- Joins a palletizer's arm to the guide blocks on its column. One per machine, 30 a year.
- Datum: plate centre; y across, z up.
- Behind: four guide blocks, 60 wide, at y ±90, z ±125, each with four M8 threads, 40 apart across and 60 apart in height; a chain anchor with M10 threads at (±36, 118); a switch with M5 screws at (±22, −38).
- In front: the arm's flat root, 247 wide, covering nearly everything. M16 bolts at (±90, 125), (±90, −63), (±42, 140), (±30, −120); 12 mm dowels at (90, 0), (−40, −70); a plugged cable at (0, −85).
- On the +y edge: a cable-chain angle, M6 at z −23 and 3.
- Buffers strike the top and bottom edges; their faces are 2,235 apart, and 1,800 of stroke is needed.
- Load: 3.6 kN m from the arm, half as much again in a hard stop.

The arm tries to peel the upper blocks off. In a hard stop 5.4 kN m over 250 mm is 21.6 kN, or 10.8 kN a block, so the plate must be stiff and its seat flat. I mill it from 30 mm S235 plate to 270 × 360 and 20 thick, or 24 over the lip.

A lip 4 mm high stays along the +y edge. The blocks on that side lie against it and set the carriage square; the other two find their own place.

The arm's root covers the front, so no screw head may stand proud. The M8 heads sink 9 mm and the M10 heads 11 mm. Most of the arm's M16 bolts have no room for nuts behind, so all eight have their threads in the plate, 20 mm long. Two of them sit in the middle of the upper blocks' screw patterns.

The dowel holes are reamed to 11.97 for a tight fit. A 24 mm hole lets the cable's plug through. The height of 360 leaves 1,875 of stroke.

The part in build123d (millimetres):

```python
"""Lift carriage, drawn flat: x here is the brief's y, and y its z. The blocks seat on z = 0, and the arm on z = 20."""

from collections import namedtuple
from build123d import *

CLEAR = {3: 3.4, 4: 4.5, 5: 5.5, 6: 6.6, 8: 9, 10: 11, 12: 13.5, 16: 17.5, 20: 22}
HEAD_BORE, HEAD_SINK, LEAD_IN = {5: 9.5, 6: 11, 8: 15, 10: 18}, {6: 6.4, 8: 9, 10: 11}, 0.5
DOWEL_SEAT = {8: 7.97, 12: 11.97}
EDGE_BREAK = 0.3  # ground on the cut edges that a hand meets; small pieces are tumbled instead


def grid(xs, ys):
    return [(x, y) for x in xs for y in ys]


def pair(half, middle=0):
    return [middle - half, middle + half]


Guide = namedtuple("Guide", "size length holes pitch screw width height waist head sink top gap block_w block_l steel_l along across tap deep kg_m block_g")
LIFT_GUIDE = Guide(30, 2380, 30, 80, 8, 28, 26, 20.5, 14, 12, 45, 6, 60, 120.4, 93, 60, 40, 8, 10, 4.5, 1160)
SHOULDER = 4  # height of the lip that two of the guide blocks lie against
TRACK = 22
SWITCH_SCREWS = grid([-18], pair(TRACK))
LIFT_RAIL_Y = 90
CARRIAGE_Z = 1635
CARRIAGE_W = 270
CARRIAGE_H = 360
CARRIAGE_T = 20
LIFT_BLOCKS = grid(pair(LIFT_RAIL_Y), pair(125))
CARRIAGE_LIP = LIFT_RAIL_Y + LIFT_GUIDE.block_w / 2
ARM_BOLTS = grid(pair(90), [125, -63]) + grid(pair(42), [140]) + grid(pair(30), [-120])  # two lie inside the arm's hollow beam, under its top wall
ARM_DOWELS, ROOT_CABLE, LIFT_SWITCH_Z = [(90, 0), (-40, -70)], (0, -85), -20
ANCHOR_BLOCK_Z = 118
ANCHOR_SCREWS = pair(36)
Chain = namedtuple("Chain", "radius height width link fixed moving")
LIFT_CHAIN, LIFT_LOOP = Chain(75, 40, 60, 47, 555, 505), (93, 175, 1145)
CHAIN_END = 25
CHAIN_SCREWS = pair(13)
ON = (Align.CENTER, Align.CENTER, Align.MIN)
X = Vector(1, 0, 0)
Z = Vector(0, 0, 1)


def holes(diameter, spots):
    """Round holes in the open sketch."""
    with Locations(*spots):
        Circle(diameter / 2, mode=Mode.SUBTRACT)


def block(x0, x1, y0, y1, z0, z1, mode=Mode.ADD):
    """A box between limits in the open part."""
    with Locations(((x0 + x1) / 2, (y0 + y1) / 2, z0)):
        Box(x1 - x0, y1 - y0, z1 - z0, align=ON, mode=mode)


def pegs(diameter, length, starts, way=Z, mode=Mode.ADD):
    """Cylinders in the open part, from their starts along a direction."""
    with Locations(*[Plane(start, z_dir=way).location for start in starts]):
        Cylinder(diameter / 2, length, align=ON, mode=mode)


def bores(diameter, depth, starts, way=Z):
    pegs(diameter, depth, starts, way, Mode.SUBTRACT)


def lead_in(diameter, starts, way):
    """A chamfer at the mouths of bores in the open part."""
    with Locations(*[Plane(start, z_dir=way).location for start in starts]):
        Cone(diameter / 2 + LEAD_IN, diameter / 2, LEAD_IN, align=ON, mode=Mode.SUBTRACT)


def level(spots, z):
    return [(x, y, z) for x, y in spots]


def block_holes(guide):
    return grid(pair(guide.along / 2), pair(guide.across / 2))


LIFT_BLOCK_SCREWS = [(y + across, z + along) for y, z in LIFT_BLOCKS for along, across in block_holes(LIFT_GUIDE)]
edge = EDGE_BREAK

anchor_screws = grid(ANCHOR_SCREWS, [ANCHOR_BLOCK_Z])
chain_z = LIFT_LOOP[2] + LIFT_CHAIN.moving - CHAIN_END - CARRIAGE_Z
with BuildPart() as carriage:
    with BuildSketch(Plane.XY.offset(-SHOULDER)):
        RectangleRounded(CARRIAGE_W, CARRIAGE_H, 6)
        holes(CLEAR[8], LIFT_BLOCK_SCREWS)
        holes(CLEAR[10], anchor_screws)
        holes(16, ARM_BOLTS)
        holes(DOWEL_SEAT[12], ARM_DOWELS)
        holes(24, [ROOT_CABLE])
        holes(5, [(y, LIFT_SWITCH_Z + z) for z, y in SWITCH_SCREWS])
    extrude(amount=CARRIAGE_T + SHOULDER)
    block(-CARRIAGE_W / 2, CARRIAGE_LIP, *pair(CARRIAGE_H / 2), -SHOULDER, 0, Mode.SUBTRACT)  # the two blocks on the +x side lie against the lip
    if edge:
        rims = [rim for face in faces().filter_by(Axis.Z) for rim in face.outer_wire().edges()]
        chamfer([rim for rim in rims if abs(rim.center().X - CARRIAGE_LIP) > 0.01], edge)
    bores(HEAD_BORE[8], HEAD_SINK[8], level(LIFT_BLOCK_SCREWS, CARRIAGE_T), -Z)
    bores(HEAD_BORE[10], HEAD_SINK[10], level(anchor_screws, CARRIAGE_T), -Z)
    lead_in(DOWEL_SEAT[12], level(ARM_DOWELS, CARRIAGE_T), -Z)
    bores(6, 12, [(CARRIAGE_W / 2, chain_z + z, CARRIAGE_T / 2) for z in CHAIN_SCREWS], -X)

result = carriage.part
```
